An electron detector needs a rod that carries light from a scintillator in the vacuum to a photomultiplier in air. Measured from the vacuum face of the earthed detector flange, the scintillator, a 10 mm disc, lies 58 mm inside; going outward, the flange has a 10.1 mm bore from 17 to 28 mm, with an O-ring of 10 mm inside diameter at 23 mm, then an 11.2 mm recess, and it ends at 32 mm, while the light leaves at 33 mm, where the photomultiplier, or an 11 mm light rod that is cemented on, presses with up to 6 N. A ferrule at 10 kV, 10.1 mm in bore, surrounds the rod from 1 to 9 mm behind the scintillator; 160 rods a year are required.

The rod must pass light, hold vacuum and insulate 10 kV, and quartz glass does all three. From the ferrule to the flange there are 66 mm of bare quartz, only 0.15 kV/mm.

The main length is 10 mm in diameter, as wide as the scintillator, and fits the O-ring. At the air end a head 11 mm in diameter and 5 mm long rests on the shoulder of the flange's recess. Air pushes the rod inward with 8 N (0.1 MPa × 79 mm²) and the photomultiplier adds 6 N. A plain rod would rely on the O-ring's friction; the head puts the 14 N on a 15 mm² ledge, about 0.9 MPa.

The head ends at 33 mm, 1 mm proud of the flange, so the photomultiplier touches glass and not metal.

The rod is cut from drawn stock and ground down behind the head. Grinding leaves quartz matt, and the light runs along the rod by total reflection at its side, so the ground length is then polished clear, which also gives the O-ring a smooth seat. Both ends are lapped flat and polished, because a rough face would scatter the light.

The head lets the rod enter the flange only from the air side, tip first, and the O-ring, a 2 mm cord in a groove 13.2 mm across, stands 0.4 mm into its way all round, so a sharp edge at the tip would cut it. The tip therefore has a polished chamfer of 0.5 mm at 45°, 0.1 mm more than the ring stands in. That leaves a face of 9 mm, still wider than the 8.5 mm of scintillator that its cap leaves open to the electrons.

The model, in FreeCAD:

```python
"""Light guide."""

import FreeCAD as App
import Part
from FreeCAD import Vector

GUIDE_D = 10
GUIDE_TIP = -58
GUIDE_END = 33
GUIDE_HEAD_D = 11
GUIDE_HEAD_Z = 28
LEAD_IN = 0.5  # polished chamfer: the tip passes the flange's O-ring


def make_light_guide():
    rod = Part.makeCylinder(GUIDE_D / 2, GUIDE_END - GUIDE_TIP, Vector(0, 0, GUIDE_TIP))
    rod = rod.makeChamfer(LEAD_IN, [edge for edge in rod.Edges if edge.BoundBox.ZMax < 0])  # the tip's rim
    head = Part.makeCylinder(GUIDE_HEAD_D / 2, GUIDE_END - GUIDE_HEAD_Z, Vector(0, 0, GUIDE_HEAD_Z))
    return rod.fuse(head).removeSplitter()


result = make_light_guide()
Part.show(result)
```
